One of these sits in each side of a drone's slide-in battery, holds it in the aircraft and lets go when a gloved finger presses it. From the case's outer face and the centre of its front window, the case wall is 1.25 mm thick with a window of 4.75 x 8.4 mm at 0 and another of 7.85 x 15.2 mm 11.45 mm further to the tail, both narrowest at top and bottom, as their sides lean out by 3.5° toward the middle height; the aircraft's rib stands 0.4 mm outside the case with its front face 2.45 mm to the tail, its skin ends 4.2 mm outside the case, and a spring of 3.3 mm bore and 7 to 11 N rests on a fork with a 3 mm slot, 11.8 mm inside. Stops in the case allow 2.5 mm of travel, the battery slides in toward the nose, each catch holds about 9 N against a push-out pad and the battery's weight, and 16,000 are needed a year.

Pressing and latching happen through two windows, so one 1.4 mm plate behind the wall joins a button and a hook, and keeps both from falling out.

The hook stands 1.95 mm outside the case, which puts 1.55 mm on the rib. Its front is a ramp of about 29°, so the battery latches by being pushed in; its back is square. The 2.5 mm stroke draws it 0.55 mm below the case's face. With 9 N on a root of 4.6 x 8 mm the shear is only 0.25 MPa, so PC-ABS is ample.

The hook has about 0.2 mm of play in the width of its window, which guides the catch; the button, with its rounded corners, has about 0.35 mm. The button ends 7.35 mm outside the case, proud of the aircraft's skin, with five shallow grip grooves. It is hollow, and a stem inside, tapering from 3.1 to 2.7 mm, carries the spring and runs in the fork, where it is about 2.8 mm thick.

The piece is symmetric about its middle height, so one moulding serves both sides.

The model, in CadQuery:

```python
"""Battery catch, drawn as it sits in the battery's left side: x points out of the case, y to the tail and z up.

The case's outer face is at x = 29.8, and the centre of its front window at y = 54.55, z = 0.
"""

import cadquery as cq

PACK_X = 29.8
PACK_WALL = 1.25
CATCH_Y = 66
CATCH_TIP_X = 37.15
HOOK_Y = 54.55

CATCH_X = PACK_X - PACK_WALL - 0.15  # outer face of a catch's plate
CATCH_SPRING_X = 18


def rounded(w, l, r):
    return cq.Sketch().rect(w, l).vertices().fillet(r)


def side_view(x, y=CATCH_Y):
    """Local x is y, local y is z, and heights run toward +x."""
    return cq.Workplane("YZ", origin=(x, y, 0))


plate = side_view(CATCH_X, 60.8).rect(20.2, 16.1).extrude(-1.4).edges("|X").fillet(1)

button_height = CATCH_TIP_X - CATCH_X
button = (
    side_view(CATCH_X)
    .placeSketch(
        rounded(7.7, 14.8, 1.4),
        rounded(7.5, 14.6, 1.3).moved(cq.Location(cq.Vector(0, 0, button_height - 0.6))),
        rounded(6.3, 13.4, 0.7).moved(cq.Location(cq.Vector(0, 0, button_height))),
    )
    .loft(ruled=True)
)

hook = (
    cq.Workplane("XY")
    .polyline([
        (CATCH_X - 0.5, HOOK_Y - 2.3),
        (PACK_X - 0.2, HOOK_Y - 2.3),
        (PACK_X + 1.95, HOOK_Y + 1.6),
        (PACK_X + 1.95, HOOK_Y + 2.3),
        (CATCH_X - 0.5, HOOK_Y + 2.3),
    ])
    .close()
    .extrude(4, both=True)
    .intersect(side_view(CATCH_X - 0.5, HOOK_Y).rect(4.6, 8).extrude(33 - (CATCH_X - 0.5), taper=1))
)

grip = (
    side_view(CATCH_TIP_X)
    .placeSketch(cq.Sketch().rarray(1, 2.2, 1, 5).rect(5.2, 0.9).reset().vertices().fillet(0.4))
    .extrude(-0.25, taper=15)
)

pocket = (
    side_view(CATCH_X - 1.5)
    .placeSketch(rounded(5.4, 11.6, 1))
    .extrude(CATCH_TIP_X - 1.8 - (CATCH_X - 1.5), taper=1)
)

# carries the spring and runs in the case's fork
post = (
    side_view(CATCH_TIP_X - 1.7)
    .circle(3.1 / 2)
    .extrude(CATCH_SPRING_X - 2 - (CATCH_TIP_X - 1.7), taper=0.55)
)

result = plate.union(button).union(hook).cut(grip).cut(pocket).union(post)
```
